Where a landing leg of a drone stands between two arms, its bending moment must be passed into both plates of the hub, which lie 36 mm apart. With the datum on the lower plate's upper face above the leg's socket, and distances taken outward from the hub and to either side, the socket under that 3.04 mm plate has M4 threads at 7.5 mm inward and outward, 18 mm to either side; both plates have 4.5 mm holes 8.5 mm outward and 32.5 mm to either side; and the lower plate has a round-ended slot, 20.3 mm across by 7.3 mm, centred 8.5 mm outward. A hard landing brings 28.3 N m, tipping the leg outward. The yearly need is 600.

The best use of two thin plates is to load them in their own plane. Over 39 mm between their middles, 28.3 N m becomes 725 N in each, or 363 N a screw.

The brace is a U milled from 6061-T6: a 10 mm bar with a post at each end that reaches the upper plate. A post of 15 x 8 mm bends at 363 x 27.5 / 300 = 33 MPa. Its long side lies along the load.

Two toes, 12 mm wide, reach inward from the bar to the socket's inner screws. All four socket screws pass through the brace, so socket, plate and brace are clamped as one. Their heads stand 7 mm clear of the posts, which leaves room for a key.

A 20 x 7 mm spigot, 2.5 mm high, drops into the plate's slot with 0.3 mm of play and locates the brace while its screws go in. The posts are tapped M4 at both ends.

The model, in CadQuery:

```python
"""Leg brace."""

import cadquery as cq


def corners(x, y, x0=0, y0=0):
    return [(x0 + i * x, y0 + j * y) for i, j in ((1, 1), (-1, 1), (-1, -1), (1, -1))]


M4, M4_CLEAR, M4_CORE = 4, 4.5, 3.3
M4_THREAD, M4_DRILLED = 8.7, 10  # depths of a blind M4 hole
HUB_GAP = 36
LEG_HEAD_W = 30
LEG_SCREW_X, LEG_SCREW_Y = 7.5, 18
LEG_SCREWS = corners(LEG_SCREW_X, LEG_SCREW_Y)
BRACE_T, BRACE_TOE_W, BRACE_BLEND, BRACE_ROUND = 10, 12, 8, 2.3
BRACE_POST_X, BRACE_POST_Y, BRACE_POST_L, BRACE_POST_W = 8.5, 32.5, 15, 8
BRACE_SPIGOT = (20, 7)
BRACE_SPIGOT_H = 2.5
BRACE_LEAD_IN = 0.5
BRACE_SCREWS = [(BRACE_POST_X, y) for y in (-BRACE_POST_Y, BRACE_POST_Y)]
BRACE_GAP = 2 * BRACE_POST_Y - BRACE_POST_W


def brace_blank():
    """A bar from post to post, with a toe under each inner screw of the socket."""
    toes = (
        cq.Workplane("XY")
        .pushPoints([(0, -LEG_SCREW_Y), (0, LEG_SCREW_Y)])
        .slot2D(2 * LEG_SCREW_X + BRACE_TOE_W, BRACE_TOE_W)
        .extrude(HUB_GAP)
    )
    x = BRACE_POST_X - BRACE_POST_L / 2
    inner_corners = cq.selectors.BoxSelector(
        (x - 0.5, -BRACE_GAP / 2, 1), (x + 0.5, BRACE_GAP / 2, HUB_GAP - 1)
    )
    return (
        cq.Workplane("XY")
        .center(BRACE_POST_X, 0)
        .rect(BRACE_POST_L, 2 * BRACE_POST_Y + BRACE_POST_W)
        .extrude(HUB_GAP)
        .edges("|Z")
        .fillet(BRACE_ROUND)
        .union(toes)
        .edges(inner_corners)
        .fillet(BRACE_BLEND)
    )


def brace_spigot():
    return (
        cq.Workplane("XY")
        .center(BRACE_POST_X, 0)
        .slot2D(*BRACE_SPIGOT, angle=90)
        .extrude(-BRACE_SPIGOT_H)
        .faces("<Z")
        .edges()
        .chamfer(BRACE_LEAD_IN)
    )


gap = (
    cq.Workplane("YZ")
    .center(0, BRACE_T + HUB_GAP / 2)
    .rect(BRACE_GAP, HUB_GAP)
    .extrude(LEG_HEAD_W, both=True)
    .edges("|X")
    .fillet(BRACE_ROUND)
)

brace = brace_blank().cut(gap).union(brace_spigot())
brace = (
    brace.copyWorkplane(cq.Workplane("XY", origin=(0, 0, BRACE_T)))
    .pushPoints(LEG_SCREWS)
    .hole(M4_CLEAR)
)

top = cq.Plane(origin=(0, 0, HUB_GAP), xDir=(1, 0, 0), normal=(0, 0, 1))
bottom = cq.Plane(origin=(0, 0, 0), xDir=(1, 0, 0), normal=(0, 0, -1))
for end in (top, bottom):
    for diameter, depth in ((M4, M4_THREAD), (M4_CORE, M4_DRILLED)):
        brace = (
            brace.copyWorkplane(cq.Workplane(end))
            .pushPoints(BRACE_SCREWS)
            .hole(diameter, depth)
        )

result = brace
```
